A preform of filler metal that melts in a vacuum furnace and seals a thin sleeve of the nickel alloy Kovar into a stainless 304L shell.
- Joint to fill: sleeve 8.15 mm across in an 8.2 bore, 3 mm long, both surfaces nickel plated.
- Resting place: the joint stands upright with its mouth upwards. Above it the sleeve tapers to 7.5 and the shell's bore opens to 8.6. The preform must lie between those two diameters.
- It is slipped onto the sleeve by hand before the sleeve goes into the shell.
- Furnace peak: 830 °C. The finished joint is baked at 450 °C and faces ultra-high vacuum, so no zinc or cadmium.
- Supply enough for the gap and a visible fillet.
- 2,000 a year.

Cold, the gap holds 0.025 × π × 8.175 × 3 = 1.9 mm³, but the filler has to fill it hot. At 830 °C the steel bore has grown by 8.2 × 19 × 10⁻⁶ × 810 = 0.126 mm and the Kovar sleeve by only 8.15 × 10.6 × 10⁻⁶ × 810 = 0.070. The gap is then about 0.053 a side and holds 0.053 × π × 8.175 × 3 = 4.1 mm³, and the preform should carry clearly more. One turn of 0.5 mm wire at 8.0 mean diameter holds about 4.8 mm³, which fills the joint and leaves about 0.7 mm³ for a small fillet to inspect. Thinner wire would not do: 0.45 mm holds only 3.9 mm³.

The filler is silver in its eutectic with 28% copper. It melts at 780 °C, below the furnace's peak and far above the bake, and contains no zinc or cadmium.

The wire sets the rest. The hoop is 7.5 mm inside, so it sits against the sleeve's narrow part, and 8.5 outside, so it clears the shell by 0.05 a side. It lies right over the mouth of the gap and runs down into it. I coil it and cut it to 350° of arc; the opening lets it spring over the sleeve. Coiling needs only a mandrel.

The model, in OpenSCAD:

```openscad
// Shell braze ring.

$fn = 96;

WALL = 0.35;
SLEEVE_BORE = 6.8;
SHELL_WIRE = 0.5;
RING_ARC = 350;
SLEEVE_D = SLEEVE_BORE + 2 * WALL;
SHELL_RING = [SLEEVE_D + SHELL_WIRE, SHELL_WIRE];

// An open hoop of filler wire.
module braze_ring(mean_d, wire) {
    rotate_extrude(angle = RING_ARC)
        translate([mean_d / 2, 0])
            circle(d = wire);
}

braze_ring(SHELL_RING[0], SHELL_RING[1]);
```
